A NEMA 23 stepper hangs, shaft up, under this mount and turns the lead screw that lifts a printer's bed. With the shaft's axis and the motor's face as datum, the motor has four M4 screws on a 47.14 mm square and a pilot of Ø38.1 × 1.6. A thrust bearing, Ø14.3 × 5 with a 6.35 mm bore, must end 9 mm above the face, where a Ø25 coupling rests on it. Two uprights stand at x = ±29 and offer M4 clearance holes at y = ±15, 4 mm above the face. The screw presses down with 66 N in use and up to 370 N if the bed jams; the motor's torque peaks at 0.39 N m. 1,000 a year, indoors.

Motor, bearing and uprights must agree on one axis, so I mill the plate from aluminium 6061-T6 and anodise it. It is 58 mm square, which fills the space between the uprights, and 8 mm thick, 1 mm below the coupling.

Underneath, a recess of Ø38.2 × 2 centres the motor. From above, a Ø14.5 seat goes down to 4 mm, which puts the top of the 5 mm bearing at the required 9 mm. Between the two is a 2 mm web with a 9 mm hole for the shaft. At 370 N its shear stress is 370 / (π × 14.5 × 2) = 4 MPa.

The motor's four holes are tapped M4. Two M4 threads, 7 mm deep, enter each side edge at mid-thickness, so the uprights bolt on from outside.

The part in FreeCAD (millimetres):

```python
"""Z motor plate."""

import FreeCAD as App
import Part
from FreeCAD import Vector

NEMA23_HOLES = 47.14
NEMA23_PILOT = 38.1
Z_MOTOR = 84
Z_MOTOR_PLATE = 8
MOUNT_HALF = 29
MOUNT_PITCH = 30
Z_THRUST = 88
THRUST_D = 14.3
X = Vector(1, 0, 0)
Z = Vector(0, 0, 1)
PITCHES = {2: 0.4, 3: 0.5, 4: 0.7, 5: 0.8, 6: 1}
CORNERS = [(1, 1), (-1, 1), (-1, -1), (1, -1)]


def square(pitch):
    return [Vector(sx * pitch / 2, sy * pitch / 2, 0) for sx, sy in CORNERS]


def drill(shape, points, way, d, depth):
    for p in points:
        shape = shape.cut(Part.makeCylinder(d / 2, depth, p, way))
    return shape


def tap(shape, points, way, m, depth):
    """A blind thread: the core hole runs three pitches further."""
    shape = drill(shape, points, way, m, depth)
    return drill(shape, points, way, m - PITCHES[m], depth + 3 * PITCHES[m])


plate = Part.makeBox(2 * MOUNT_HALF, 2 * MOUNT_HALF, Z_MOTOR_PLATE, Vector(-MOUNT_HALF, -MOUNT_HALF, 0))
plate = plate.makeFillet(1, [e for e in plate.Edges if e.BoundBox.ZLength > Z_MOTOR_PLATE / 2])
plate = drill(plate, [Vector(0, 0, 0)], Z, 9, Z_MOTOR_PLATE)
plate = drill(plate, square(NEMA23_HOLES), Z, 4, Z_MOTOR_PLATE)
plate = drill(plate, [Vector(0, 0, 0)], Z, NEMA23_PILOT + 0.1, 2)
plate = drill(plate, [Vector(0, 0, Z_THRUST - Z_MOTOR)], Z, THRUST_D + 0.2, Z_MOTOR_PLATE)  # thrust bearing that takes the bed's weight off the motor
for s in (-1, 1):
    points = [Vector(s * MOUNT_HALF, y, Z_MOTOR_PLATE / 2) for y in (-MOUNT_PITCH / 2, MOUNT_PITCH / 2)]
    plate = tap(plate, points, X * -s, 4, 7)

result = plate
Part.show(result)
```
